- Pump wheel that throws a water jet from a toy's back, at least 150 mm high; the nozzle is 16 mm above the waterline.
- All distances from the motor's face, along the shaft.
- Shaft 1.0 mm, plain, ends at 7.0.
- Chamber: from 3.8 to 8.3, radius 5.6 at its narrowest, outlet at the side.
- Inlet: hole on the axis, 3.8 mm across where it opens in the face at 8.3.
- About 8,000 rpm, one way, always under water, with fine sand getting through.
- Continuous motor torque 0.30 mN m, seal included.
- 200,000 a year.

A 150 mm jet from that nozzle needs 166 mm of water, or 1.6 kPa. Vanes that end at a radius of 4.7 mm move at 838 rad/s x 4.7 mm = 3.9 m/s, and ½ρv² is 7.8 kPa, which leaves plenty for hose and nozzle losses.

The wheel is open: a 10 mm disc, 0.9 mm thick, with five straight vanes standing 2.5 mm above it. With no shroud it moulds between two plates and sand has nowhere to pack. It runs 0.6 mm from the chamber's back, 0.5 mm from the inlet face and about 0.6 mm from the side.

The vanes start at a radius of 2.2 mm, outside the inlet's 1.9 mm, so the water meets them after it has turned outward. The hub is kept to 2.6 mm across for the same reason. Acetal moulds accurately, hardly swells in water and grips the shaft through a blind 0.95 mm bore, which sets the height.

CAD program (build123d, mm):

```python
"""Impeller. The pump motor's face is at z = 0, and its shaft points along +z."""

import math
from build123d import *

DRAFT = 1.0
SHAFT_D = 1
SHAFT_L = 7
HUB_PRESS = 0.05
HUB_D = 3.4
HUB_FROM = 4.4
IMPELLER_R, VANES, VANE_T, IMPELLER_H = 5, 5, 0.9, 3.4


def rise(run, degrees=DRAFT):
    return run * math.tan(math.radians(degrees))


def post(x, y, tip, root, d, draft=DRAFT):
    """A boss or cored hole along z: d across at its tip, wider by the draft at its root."""
    plane = Plane((x, y, tip), z_dir=(0, 0, root - tip))
    wide = d / 2 + rise(abs(root - tip), draft)
    return Solid.make_cone(d / 2, wide, abs(root - tip), plane) if draft else Solid.make_cylinder(d / 2, abs(root - tip), plane)


def pin_hole(x, y, z0, z1, d):
    return post(x, y, z0, z1, d, 0)


def turned(*profile):
    """A solid of revolution about z from (radius, z) corners."""
    with BuildPart() as part:
        with BuildSketch(Plane.XZ):
            with BuildLine():
                Polyline(*profile, close=True)
            make_face()
        revolve(axis=Axis.Z)
    return part.part


def shaft_bore():
    """Blind: the shaft's end stops the hub in its place."""
    r = (SHAFT_D - HUB_PRESS) / 2
    return turned((0, HUB_FROM), (r + 0.25, HUB_FROM), (r, HUB_FROM + 0.3), (r, SHAFT_L), (0, SHAFT_L))


with BuildPart() as impeller:
    add(pin_hole(0, 0, HUB_FROM, HUB_FROM + VANE_T, 2 * IMPELLER_R))
    with BuildSketch(Plane.XY.offset(HUB_FROM)):
        Circle(HUB_D / 2 - 0.4)
        with PolarLocations((IMPELLER_R + 1.9) / 2, VANES):
            Rectangle(IMPELLER_R - 2.5, VANE_T)
    extrude(amount=IMPELLER_H)
    add(shaft_bore(), mode=Mode.SUBTRACT)

result = impeller.part
```
